- The rotating core of a robot's tool drive: a belt pulley turns it, and it turns a ball-spline nut below.
- Datum: the face on which the spline nut lies; heights upward.
- Nut: four M5 screws on a 52 mm circle at 45°, entering 8 mm. A centring cup with a 66 mm bore slips over the lowest 5 mm.
- Two bearings, bore 40 mm, 12 mm wide, at heights 9 to 21 and 30 to 42 mm, with a spacer between. Only their inner rings, up to 48 mm across, turn with the hub.
- Pulley: bore 40 mm, heights 42 to 73 mm, key 12 × 8 × 22 mm.
- A locknut M35 x 1.5, 8 mm high, clamps all this from above.
- A 25 mm shaft slides through the middle.
- Load: 40 N m peak, 900 N of belt pull. 150 a year.

Everything on this axis must run true to the bearings, so the shank, thread and flange rim are turned from C45 bar in one grip.

The flange is 65.98 mm across and 8.5 mm thick, for 8 mm of screw. Above it a 0.5 mm step, 46 mm across, touches only the inner ring. The bearing seat is 40.01 mm, a light press, because the inner rings turn under the belt's steady pull and would creep if loose. It stops 0.5 mm short of the upper ring's face. Beyond it the shank is 39.96 mm, so the pulley slides on and bears on the ring. The thread's relief starts 2 mm below the pulley's top, so the locknut can clamp.

The 26 mm bore clears the shaft by 0.5 mm. Under the 5 mm deep keyway only 2 mm of wall is left, the thinnest place. The key's side takes 2 kN at peak, about 49 MPa over its straight length, which C45 carries.

The model, in FreeCAD:

```python
"""Spindle hub."""

import math
import FreeCAD as App
import Part
from FreeCAD import Vector


def circle_of(d, count, start=0.0):
    """Places on a bolt circle."""
    turns = [math.radians(start + 360 * k / count) for k in range(count)]
    return [(d / 2 * math.cos(t), d / 2 * math.sin(t)) for t in turns]


LEAD_IN = 0.5  # chamfer of every seat and spigot
SLIP = 0.04  # play of a pilot, taken off the shaft
CLOSE = 0.02  # play of the ground pilots that centre the tool
PRESS = 0.02  # the bearing seat is half of this over the rings' bore
RELIEF_W = 3
RELIEF_DEPTH = 1.15
ARM_Z, ARM_FLOOR = 425, 14
B7908_BORE, B7908_W = 40, 12
STAND_OFF = 0.5  # the flange stays so far off the outer ring, and the bearing seat ends so far below the pulley
SLEEVE_Z = 326
SLEEVE_L = 71
SLEEVE_HOLES = circle_of(52, 4, 45)
SPINDLE_SPACER_D, SPINDLE_SPACER_L = 46, 9
SPINDLE_SPAN = 2 * B7908_W + SPINDLE_SPACER_L
SPINDLE_Z = ARM_Z + ARM_FLOOR - SPINDLE_SPAN
HUB_Z, HUB_FLANGE_D, HUB_BORE, HUB_THREAD, HUB_THREAD_L = SLEEVE_Z + SLEEVE_L, 66, 26, 35, 9
HUB_KEY, HUB_KEY_H, HUB_KEY_DEPTH = (12, 22), 8, 5  # DIN 6885 A
PULLEY_Z = ARM_Z + ARM_FLOOR
PULLEY_BOSS = 5
PULLEY_FACE = 26
PULLEY_TOP = PULLEY_Z + PULLEY_BOSS + PULLEY_FACE


def stepped(steps, inside=False):
    """The (radius, z) line of turned steps (diameter, from, to), each free corner with its lead-in."""
    line, out = [], -1 if inside else 1
    for k, (d, z0, z1) in enumerate(steps):
        for z, way, j in ((z0, 1, k - 1), (z1, -1, k + 1)):
            drop = out * (d - steps[j][0]) / 2 if 0 <= j < len(steps) else math.inf
            c = LEAD_IN if drop > 2.5 * LEAD_IN and z1 - z0 > 2 * LEAD_IN else 0
            line += [(d / 2 - out * c, z), (d / 2, z + way * c)][::way] if c else [(d / 2, z)]
    return line


def turned(outside, bore):
    """A turned piece, revolved from its half section."""
    points = [Vector(r, 0, z) for r, z in stepped(outside) + stepped(bore, True)[::-1]]
    section = Part.Face(Part.makePolygon(points + points[:1]))
    return section.revolve(Vector(0, 0, 0), Vector(0, 0, 1), 360)


def thread_relief(d, z):
    """The groove at a turned thread's root, from z up."""
    ring = Part.makeCylinder(d / 2 + RELIEF_DEPTH, RELIEF_W, Vector(0, 0, z))
    return ring.cut(Part.makeCylinder(d / 2 - RELIEF_DEPTH, RELIEF_W, Vector(0, 0, z)))


HUB_SHOULDER, HUB_SEAT_END, HUB_NECK = SPINDLE_Z - HUB_Z, PULLEY_Z - STAND_OFF - HUB_Z, PULLEY_TOP - RELIEF_W + 1 - HUB_Z
HUB_L, HUB_KEY_Z = HUB_NECK + RELIEF_W + HUB_THREAD_L, (HUB_SEAT_END + HUB_NECK) / 2
HUB_STEPS = ([(HUB_FLANGE_D - CLOSE, 0, HUB_SHOULDER - STAND_OFF), (SPINDLE_SPACER_D, HUB_SHOULDER - STAND_OFF, HUB_SHOULDER),
              (B7908_BORE + PRESS / 2, HUB_SHOULDER, HUB_SEAT_END), (B7908_BORE - SLIP, HUB_SEAT_END, HUB_NECK), (HUB_THREAD, HUB_NECK, HUB_L)],
             [(HUB_BORE, 0, HUB_L)])
HUB_KEY_FLOOR = -(B7908_BORE / 2 - HUB_KEY_DEPTH)


def hub_key_outline():
    r = HUB_KEY[0] / 2
    y = HUB_KEY_FLOOR
    low = HUB_KEY_Z - HUB_KEY[1] / 2 + r
    high = HUB_KEY_Z + HUB_KEY[1] / 2 - r
    a, b = Vector(r, y, low), Vector(r, y, high)
    c, d = Vector(-r, y, high), Vector(-r, y, low)
    return Part.Face(Part.Wire([
        Part.LineSegment(a, b).toShape(),
        Part.Arc(b, Vector(0, y, high + r), c).toShape(),
        Part.LineSegment(c, d).toShape(),
        Part.Arc(d, Vector(0, y, low - r), a).toShape(),
    ]))


hub = turned(*HUB_STEPS)
hub = hub.cut(thread_relief(HUB_THREAD, HUB_NECK))
hub = hub.cut(hub_key_outline().extrude(Vector(0, -HUB_KEY_H, 0)))
for x, y in SLEEVE_HOLES:
    hub = hub.cut(Part.makeCylinder(5 / 2, HUB_SHOULDER, Vector(x, y, 0)))

result = hub.removeSplitter()
Part.show(result)
```
